A compressed-air filter and regulator stands over a machine's floor pan, and this part holds it. 40 a year; the pan may get wet.

Datum: z = 0 on the pan, y = 0 at the plane on which the unit's back rests; the unit lies on the +y side.

- Unit: 0.75 kg, pipe axis at z = 158 and y = 41. It is held by two M6 × 10 screws at z = 123 and 193, x = 0, through a 4 mm foot.
- Pan: 1.9 mm sheet with M4 nuts at x = ±20, y = -36 and -62.
- The bowls hang down to z = 43 and must unscrew downward, so nothing may stand below them.
- Load: 100 N by hand on the regulator's knob, at z = 242.

The space below the bowls must stay free, so the foot points away from the unit. An L of S235, laser cut, bent once and zinc plated, does the job.

The thickness follows from the M6 screws. They leave 6 mm beyond the unit's foot, and 6.35 mm plate gives them a thread about one diameter deep, with no nuts to hold behind.

At 60 mm width the upright has a section modulus of 403 mm³. A 100 N push at the knob makes about 23 N·m above the bend, or 57 MPa, well inside the steel's 235 MPa.

The foot is 74 mm long and has four 4.5 mm holes. The same push, forward or back, pulls the M4 screws with up to about 290 N each. The upright ends 12 mm above the top screw. The inner bend radius is 8 mm.

The model, in OpenSCAD:

```openscad
// Air bracket, drawn in the machine's coordinates: the brief's datum, midway across the bracket, lies at [-200, 680, 131.9].

$fn = 96;

BOTTOM = 90;
SHEET = 1.9;  // sheet thickness, the pan's included
FRAME_BOTTOM = BOTTOM + SHEET;
FOOT_BEAM_H = 38.1;
FLOOR_Z = FRAME_BOTTOM + FOOT_BEAM_H;
PAN_Z = FLOOR_Z + SHEET;
AIR_UNIT_AT = [-200, 680];
AIR_UNIT_Z = 290;
AIR_BRACKET_T = 6.35;
AIR_BRACKET_SCREWS = [for (x = [-20, 20], y = [-36, -62]) AIR_UNIT_AT + [x, y]];
CLEAR_M4 = 4.5;
FRL_HZ = 35;  // bracket holes, above and below the pipe

FOOT_L = 74;
WIDTH = 60;
BEND_R = 8;  // inside the bend
eps = 0.01;

x = AIR_UNIT_AT[0];
face = AIR_UNIT_AT[1];
top = AIR_UNIT_Z + FRL_HZ + 12;

function arc(centre, radius, start, end, steps = $fn / 4) =
    [for (i = [0 : steps])
        let (a = start + (end - start) * i / steps)
        centre + radius * [cos(a), sin(a)]];

// Section of the bent sheet, with y across and z up.
module folded() {
    centre = [face - AIR_BRACKET_T - BEND_R, PAN_Z + AIR_BRACKET_T + BEND_R];
    polygon(concat(
        [[face - FOOT_L, PAN_Z]],
        arc(centre, BEND_R + AIR_BRACKET_T, -90, 0),
        [[face, top], [face - AIR_BRACKET_T, top]],
        arc(centre, BEND_R, 0, -90),
        [[face - FOOT_L, PAN_Z + AIR_BRACKET_T]]
    ));
}

difference() {
    translate([x - WIDTH / 2, 0, 0])
        rotate([90, 0, 90])
            linear_extrude(WIDTH)
                folded();

    // screws through the foot
    for (p = AIR_BRACKET_SCREWS)
        translate([p[0], p[1], PAN_Z - eps])
            cylinder(d = CLEAR_M4, h = AIR_BRACKET_T + 2 * eps);

    // air unit holes through the upright
    for (z = [-FRL_HZ, FRL_HZ])
        translate([x, face + eps, AIR_UNIT_Z + z])
            rotate([90, 0, 0])
                cylinder(d = 6, h = AIR_BRACKET_T + 2 * eps);
}
```
